Outside the 3 mm hull wall of a cargo robot, opposite a flange bearing bolted on from inside, sits the piece that takes the bearing's screws and gives the axle's rubber face seal something to run on. All centred on the 30 mm axle: the bearing's flange is 108 mm square, its four M10 screws stand 83 mm apart in a square, and the seal's lip runs on a circle of about 40 mm. The wheel's hub turns 11 mm outside the gasket this piece is seated on. Wheel and drive together load the bearing with up to 6,950 N across the axle, which only the screws' clamping holds; sand and mud reach this spot, and the robots need 1,200 a year.

One plate can be both nut and seal track. To hold 6,950 N by friction at 0.15, the four screws must clamp with 46 kN, 11.6 kN each. An M10 thread through 9.5 mm of S235 holds about 30 kN before it yields, so no separate nuts are needed outside, where mud would reach them.

The blank is laser-cut from 10 mm plate. Its outer face is then milled to 9.5 mm, because the seal's lip needs a flat, smooth track. The holes are tapped in the same set-up. The plate ends just over 1.5 mm short of the hub.

The bore is 33 mm: clear of the axle by 1.5 mm all round, yet well inside the 40 mm lip. A face seal does not mind if the plate sits slightly off centre.

The outline follows the bearing's 108 mm flange, with a hollow in each side between the screws. Zinc plating protects the track, since paint would wear off it.

The model, in build123d:

```python
"""Bearing plate."""

from functools import cache
from build123d import *

SIDES = (1, -1)  # right, left
UNIT_SIDE = 108
UNIT_BOLTS = 83
PLATE_T = 9.5
PLATE_BORE = 33
UNIT_SCREWS = [(a * UNIT_BOLTS / 2, b * UNIT_BOLTS / 2) for a in SIDES for b in SIDES]


def plate_blank(bore, screw_hole):
    with BuildSketch() as blank:
        RectangleRounded(UNIT_SIDE, UNIT_SIDE, (UNIT_SIDE - UNIT_BOLTS) / 2)
        with PolarLocations(UNIT_SIDE / 2 + 8, 4):
            Circle(28, mode=Mode.SUBTRACT)
        Circle(bore / 2, mode=Mode.SUBTRACT)
        with Locations(*UNIT_SCREWS):
            Circle(screw_hole / 2, mode=Mode.SUBTRACT)
    return blank.sketch


@cache
def make_bearing_plate():
    """Nut plate of an outer flange unit. The V-ring runs on its milled face, and so needs no centring.."""
    with BuildPart() as plate:
        extrude(plate_blank(PLATE_BORE, 10), PLATE_T)
    return plate.part


result = make_bearing_plate()
```
